- One half of the sealed float that keeps a pool cleaner upright. The whole float should lift at least 1.3 N.
- Datum: the seam between the halves, square to the float's axis.
- Other half, in ASA: 75 mm across, with a tube round the axis 11.6 mm across. Both skin and tube have a rebate on their inner side, 2.3 mm deep, out to radius 36.4 and 4.74.
- Axle: 6 mm, runs through the middle; the float turns on it in open water.
- Fork: its faces stand 26.5 mm from the seam.
- Depth: 3 m of water, so 0.03 MPa from outside, with no leak for years.
- 30,000 a year. Sun, chlorine, rolling along rough walls.

The axle's water must stay out of the air, so the cup has a tube of its own round the axle, and there are two seams to close. On each a tongue 2 mm high enters the other half's rebate with 0.1 mm beside it for solvent cement. ASA takes that cement and bears sun.

The cup is 26 mm deep, 0.5 mm short of the fork. It displaces about 103 cm³ and weighs about 24 g, so it lifts 0.78 N. Two halves give 1.55 N.

The wall is 2.4 mm. Taken as a clamped plate of 35 mm radius, the flat end sees 0.75 × 0.03 × 35² / 2.4² = 5 MPa at 3 m. The tube props its middle as well.

A 13 mm round at the rim lets the float roll off edges. The bore leaves the axle 0.25 mm or more all round. The cup parts at the seam, with no slides.

CAD program (CadQuery, mm):

```python
"""Float far cup."""

import math
import cadquery as cq

DRAFT, BORE_DRAFT = 1, 0.5
LEAD_IN = 0.5
PLAY = 0.25  # running play between mouldings
FLOAT_R = 37.5
FLOAT_HALF = 26
FLOAT_EDGE_R = 13
FLOAT_WALL = 2.4
FORK_BOSS_R = 6
AXLE_D = 6
FLOAT_TUBE_R, FLOAT_TONGUE = 5.8, 2


def tan(angle):
    return math.tan(math.radians(angle))


def turned(points):
    """A solid of revolution about z from (radius, height) points."""
    return cq.Workplane("XZ").polyline(points).close().revolve(360, (0, 0), (0, 1))


def float_body(inset):
    """One half of the float, solid."""
    r, top = FLOAT_R - inset, FLOAT_HALF - inset
    profile = (
        cq.Sketch()
        .polygon([(0, 0), (r, 0), (r - top * tan(DRAFT), top - 1), (FORK_BOSS_R + 2, top), (0, top), (0, 0)])
        .vertices(cq.selectors.NearestToPointSelector((r, top, 0)))
        .fillet(FLOAT_EDGE_R - inset)
    )
    return cq.Workplane("XZ").placeSketch(profile).revolve(360, (0, 0), (0, 1))


def float_cup():
    """Half of the float, with half of the tube that keeps the water round the axle out of it."""
    r, lean = AXLE_D / 2 + PLAY, FLOAT_HALF * tan(BORE_DRAFT)
    return (
        float_body(0)
        .cut(float_body(FLOAT_WALL))
        .union(turned([(0, 0), (FLOAT_TUBE_R, 0), (FLOAT_TUBE_R + lean, FLOAT_HALF - 1), (0, FLOAT_HALF - 1)]))
        .cut(turned([(0, 0), (r + lean, 0), (r, FLOAT_HALF - LEAD_IN), (r + LEAD_IN, FLOAT_HALF), (0, FLOAT_HALF)]))
    )


FLOAT_SEAMS = [(FLOAT_R - FLOAT_WALL, FLOAT_R), (AXLE_D / 2 + PLAY + FLOAT_HALF * tan(BORE_DRAFT), FLOAT_TUBE_R)]  # inside and outside radius of skin and tube

cup = float_cup()
for inner, outer in FLOAT_SEAMS:
    mid = (inner + outer) / 2
    cup = cup.union(
        turned([(inner, 0), (inner + FLOAT_TONGUE * tan(DRAFT), -FLOAT_TONGUE), (mid - FLOAT_TONGUE * tan(2), -FLOAT_TONGUE), (mid, 0)])
    )

result = cup
```
